This hollow shaft carries the motor of a robot joint, at up to 3,030 rpm and 3 N·m, while a 17 mm cable tube turns slowly inside it. From its front end it meets a 26 mm seal lip at 2.7 mm, a reducer's cam of 26 mm bore at 5.5 to 17, a 30 mm seal lip at 33, 30 mm bearings 7 wide from 37.5 and from 76, a rotor of 33 mm bore at 48 to 74.5, brake plates from 85.7 whose 26 mm bores have flats 24 apart, a 1.2 mm circlip at 89.8, and a code wheel that stops on the rear end at 94.2, where the cable tube's bearing, 21 by 4 mm, sits inside. We need 9,000 a year.

Everything must slide on from one end or the other, so the diameters rise from the front (26, 30, 33 mm) to a 36 mm collar and fall again behind it. The collar stops the rotor, and the steps stop the cam and both bearings.

The bore is 20 mm, which leaves 1.5 mm round the cable tube. Strength allows it: 3 N·m in the 26/20 mm section gives only 1.3 MPa. The rear end opens to a pocket for the small bearing.

Running fits decide the process. The shaft is turned from heat-treated 42CrMo4 tube, and its seats are then ground: 30.01 mm for the bearings, and 0.04 mm over size for the pressed cam and rotor. Heat-treated tube has only about 30 HRC, and the seal lips, which rub at 4.1 and 4.8 m/s, would wear grooves in it and leak: they need 55 HRC. Between turning and grinding, the shaft is therefore induction-hardened to 55 HRC, about 1 mm deep, in a band under each lip: over the first 5 mm from the front end, and from 30 to 36 mm. Even the 3 mm wall at the front keeps a tough inside, and grinding removes what the heat has warped on the seats. Two milled flats drive the brake plates, so these can still slide as they wear. A groove behind them takes the circlip.

CAD program (CadQuery, mm):

```python
"""Large motor shaft. Its front end lies at z = -62, and z points to the rear."""

import cadquery as cq

SLIP = 0.02
SNUG = 0.005


class LARGE:
    """A named set of sizes."""

    hub_drop = 6
    gear_back = -24
    race_front = -45
    gear_face = -58
    tube_bearing = (7.5, 10.5, 4)
    bearing = (15, 21, 7)
    seal = (15, 18.5, 4)
    nose_seal = (13, 17, 4)
    land = 1.5
    shaft_bore = 10
    shaft_end = 13
    flats = 12
    press = 0.02
    clip = (12.45, 1.2)
    stack = (-14, 12)
    rotor = (16.5, 24.5)
    deck = 23


PRELOAD_GAP = 0.8
PLATE_LIP = 1.2
BRAKE_STEP, WASHER_T, STAR_T, SPRING_ROOM = 0.7, 0.8, 1.5, 1  # the friction stack, upward from the rear plate's deck; spring and shim share the room
SHAFT_TOP = 9.2


def shaft_seal_z(m):
    """The large housing's hub reaches into the flexspline's cup, and so leaves its motor more length."""
    return m.gear_back - m.hub_drop


def front_bearing_z(m):
    return shaft_seal_z(m) + m.seal[2] + m.land


def rear_bearing_z(m):
    return m.deck - PLATE_LIP - PRELOAD_GAP - m.bearing[2]


def clip_z(m):
    return m.deck + BRAKE_STEP + 2 * WASHER_T + STAR_T + SPRING_ROOM


def shaft_seats(m):
    """What is ground on the motor shaft: (radius, from, to)."""
    journal, hub = m.bearing[0] + SNUG, m.gear_face + 1
    return [(m.shaft_end - SLIP, m.gear_face - m.nose_seal[2], hub),  # nose seal; induction-hardened to 55 HRC
            (m.shaft_end + m.press, hub, m.race_front),  # wave generator
            (journal, m.race_front, front_bearing_z(m) + m.bearing[2]),  # shaft seal and front bearing; induction-hardened to 55 HRC under the seal's lip
            (m.rotor[0] + m.press, m.stack[0], rear_bearing_z(m)),  # rotor
            (journal, rear_bearing_z(m), m.deck + BRAKE_STEP)]  # rear bearing


def make_motor_shaft(m):
    land, generator, front, rotor, rear = shaft_seats(m)
    lead_in = 0.3
    collar, brake, top, clip = m.rotor[0] + 1.5, m.shaft_end - SLIP, m.deck + SHAFT_TOP, clip_z(m) + m.clip[1]
    groove = [(brake, clip_z(m) - 0.1), (m.clip[0], clip_z(m) - 0.1), (m.clip[0], clip), (brake, clip)]  # DIN 471
    seat, floor = m.tube_bearing[1] - SNUG, top - m.tube_bearing[2]  # for the cable tube's bearing

    profile = [
        (m.shaft_bore, land[1] + lead_in), (m.shaft_bore + lead_in, land[1]),
        (land[0] - lead_in, land[1]), (land[0], land[1] + lead_in), (land[0], land[2]),
        (generator[0], generator[1]), (generator[0], generator[2]),
        (front[0] - lead_in, front[1]), (front[0], front[1] + lead_in), (front[0], front[2]),
        (m.rotor[0], front[2]), (m.rotor[0], m.stack[0] - 2),
        (collar, m.stack[0] - 2), (collar, m.stack[0]),
        (rotor[0], rotor[1]), (rotor[0], rotor[2] - lead_in), (rotor[0] - lead_in, rotor[2]),
        (rear[0], rear[1]), (rear[0], rear[2] - lead_in), (rear[0] - lead_in, rear[2]),
        (brake, rear[2]), *groove,
        (brake, top - lead_in), (brake - lead_in, top),
        (seat + lead_in, top), (seat, top - lead_in),
        (seat, floor), (m.shaft_bore, floor),
    ]
    shaft = cq.Workplane("XZ").polyline(profile).close().revolve(360, (0, 0, 0), (0, 1, 0))

    # they drive both friction plates
    y = m.flats + m.shaft_end / 2
    flats = (
        cq.Workplane("XY", origin=(0, 0, rear[2]))
        .pushPoints([(0, y), (0, -y)])
        .box(2 * m.shaft_end, m.shaft_end, SHAFT_TOP, centered=(True, True, False))
    )
    return shaft.cut(flats)


result = make_motor_shaft(LARGE)
```
